When a contactor opens under load, an arc burns between its contact tips. Your piece stands just beyond each main break, draws the arc off the tip magnetically and cools it.

Its place is a blind slot at the end of a plastic chamber. Heights are from the top of the fixed contact, which is pushed in under the slot afterwards and shuts it. At height 9 there is a stop. The chamber is 10.05 mm wide at the bottom and 9.9 at the stop, and the slot is 1.07 mm wide at its narrowest. The piece goes in from below and must stay put while the chamber is turned over during assembly.

On its way in, the fixed contact carries a tip of 6 mm diameter and 1.5 mm height through the slot's middle. The contact itself is 8.6 mm wide under the slot. The plate should then touch the contact, so that the arc can move across.

Six go into each contactor: 600,000 a year.

Only a magnetic metal draws the arc, so the plate is mild steel, DC01, 1 mm thick to suit the slot, and nickel plated against rust. A flat blank does the whole job.

It is 9.9 mm wide and 9 mm high, filling the slot from the contact up to the stop. A notch in the lower edge, 6.4 mm wide and 1.7 high, lets the contact's tip pass with 0.2 mm to spare at the sides and above. The two feet left beside it stand on the contact, which gives the arc its path onto the plate.

A barb on each edge, rounded to 0.3 mm radius, adds 0.18 mm a side. At its height the chamber has narrowed to about 9.94 mm, so the barbs bite about 0.16 mm into each wall and hold the plate until the contact shuts the slot. Their ramps lead upward, the way the plate goes in.

The model, in build123d:

```python
"""Arc plate. Steel beyond each main break draws the arc off the fixed tip and cools it; the fixed contact shuts it in its slot.
Drawn flat, with Y upward from the top edge: the stop is at Y = 0, the top of the fixed contact at Y = -9."""

from build123d import *

DRAFT = 0.5
PLAY = 0.2
BITE, TOOTH, TOOTH_R = 0.2, 1.8, 0.3  # barbs of the metal pieces that are pressed into mouldings
STRIP_Z = 65.5
STRIP_T = 1.5
STRIP_TOP = STRIP_Z + STRIP_T
TIP = dict(d=6, h=1.5, dome=15, shank=3, grip=STRIP_T)
ARC_T = 1
ARC_WIDTH = 9.9
ARC_Z = 76


def flip(points, su, sv):
    return [(su * u, sv * v, *r) for u, v, *r in points]


def mirrored(points, middle=0):
    """A whole outline from its right half."""
    return [(middle + u, v, *r) for u, v, *r in points + flip(points, -1, 1)[::-1]]


def pad(outline, start, end, mode=Mode.ADD, on=Plane.XY, r=0, draft=DRAFT):
    """Sketches a list of corners (u, v[, radius]), or a circle (u, v, d), at start and extrudes to end, narrowing by the draft."""
    plane = on.offset(start)
    with BuildSketch(plane) as sketch:
        if isinstance(outline, tuple):
            with Locations(outline[:2]):
                Circle(outline[2] / 2)
        else:
            Polygon(*[corner[:2] for corner in outline], align=None)
            if r:
                fillet(sketch.vertices(), r)
            for u, v, radius in (corner for corner in outline if len(corner) == 3):
                fillet(sketch.vertices().sort_by_distance((u, v))[0], radius)
    way = plane.z_dir * (end - start)
    solid = Solid.extrude(sketch.sketch.face(), way)
    if draft:
        sides = [f for f in solid.faces() if abs(f.normal_at().dot(plane.z_dir)) < 0.5]
        solid = solid.draft(sides, Plane(plane.origin, z_dir=way), draft)
    add(solid, mode=mode)


def tooth(edge, start):
    """A barb on an edge: the ramp goes in first, the steep flank holds."""
    return [(edge, start), (edge + BITE, start + TOOTH - BITE), (edge, start + TOOTH)]


def arc_plate_outline():
    """Two feet stand on the fixed contact, whose tip has passed between them."""
    x, height, notch = ARC_WIDTH / 2, ARC_Z - STRIP_TOP, TIP["d"] / 2 + PLAY
    return flip(mirrored([(x, 0), *tooth(x, 1), (x, height), (notch, height), (notch, height - TIP["h"] - PLAY)]), 1, -1)


with BuildPart() as arc:
    pad(arc_plate_outline(), 0, ARC_T, r=TOOTH_R, draft=0)

result = arc.part
```
